- Job: carries one motor of a drone on the flat face of its arm. A second motor and plate sit on the opposite face.
- Datum: rotor axis, x outward along the arm.
- Arm: 19 mm square tube, ending at x = 15.5. Its face has 6.2 mm holes at x = ±9.5, and two M3 bolts pass through it at x = -21, y = ±4.5.
- Beyond the tube's end a 5 mm round spacer with M3 threads, at x = 18.5, ties the two plates together.
- Motor: 28 mm across, four M3 threads 4.5 mm deep on a 19 mm circle, 8 mm bearing in the middle of its base.
- Motor wires enter the arm through a 13 mm hole at x = -42, which stays free.
- Load: 12.5 N thrust, which may pull the plate off the arm, and 0.24 N m about the axis.
- Outdoors, up to 40 °C.
- 16,000 a year, at low cost.

Thrust can pull this plate away from the arm, so it works as a short beam between the bolts at x = -21 and the spacer at 18.5. Taken at mid-plate, 12.5 N gives 12.5 x 21 x 18.5/39.5 = 123 N mm. Across the 8 mm centre hole, 30 mm of width remain, and in 1.6 mm sheet that means about 10 MPa. Glass-epoxy carries this easily, and it is drilled and routed from sheet without tooling.

I use only two of the motor's four threads, those on the arm's centreline. The other two lie over the tube's side walls, where a screw head has no room. The two heads drop into the 6.2 mm holes and key the plate against the motor's torque, together with the pair of bolts.

The outline is a 38 mm disc with tangent flanks to a 9.5 mm radius round the bolts and a 5.5 mm radius round the spacer. That leaves at least 3.4 mm of sheet beside those holes.

The part in CadQuery (millimetres):

```python
"""Motor plate."""

import math
import cadquery as cq

M3_HOLE = 3.2
TIP_BOLT = 21
TIP_BOLT_PITCH = 9  # two bolts side by side hold each pair of motor plates
SHEET = 1.6
MOTOR_PLATE_R, TIP_POST = 19, 18.5
MOTOR_PLATE_ENDS = [(TIP_POST, 5.5), (-TIP_BOLT, 9.5)]  # x, radius
MOTOR_PCD = 19
BEARING_D = 8


def polar(radius, angle):
    return radius * math.cos(math.radians(angle)), radius * math.sin(math.radians(angle))


def flank(x, radius):
    """Ends of the upper tangent line from the main circle to an end circle."""
    tangent = math.degrees(math.acos((MOTOR_PLATE_R - radius) / x))
    (ax, ay), (bx, by) = polar(MOTOR_PLATE_R, tangent), polar(radius, tangent)
    return (ax, ay), (x + bx, by)


MOTOR_SCREWS = [(side * MOTOR_PCD / 2, 0) for side in (1, -1)]
TIP_BOLTS = [(-TIP_BOLT, side * TIP_BOLT_PITCH / 2) for side in (1, -1)]

(post_x, post_r), (bolt_x, bolt_r) = MOTOR_PLATE_ENDS
(ax, ay), (bx, by) = flank(post_x, post_r)
(cx, cy), (dx, dy) = flank(bolt_x, bolt_r)

plate = (
    cq.Workplane("XY")
    .moveTo(ax, ay)
    .threePointArc((0, MOTOR_PLATE_R), (cx, cy))
    .lineTo(dx, dy)
    .threePointArc((bolt_x - bolt_r, 0), (dx, -dy))
    .lineTo(cx, -cy)
    .threePointArc((0, -MOTOR_PLATE_R), (ax, -ay))
    .lineTo(bx, -by)
    .threePointArc((post_x + post_r, 0), (bx, by))
    .close()
    .extrude(SHEET)
)
plate = (
    plate.faces(">Z")
    .workplane(origin=(0, 0, SHEET))
    .pushPoints([*MOTOR_SCREWS, (TIP_POST, 0), *TIP_BOLTS])
    .hole(M3_HOLE)
)
plate = plate.faces(">Z").workplane(origin=(0, 0, SHEET)).hole(BEARING_D)

result = plate
```
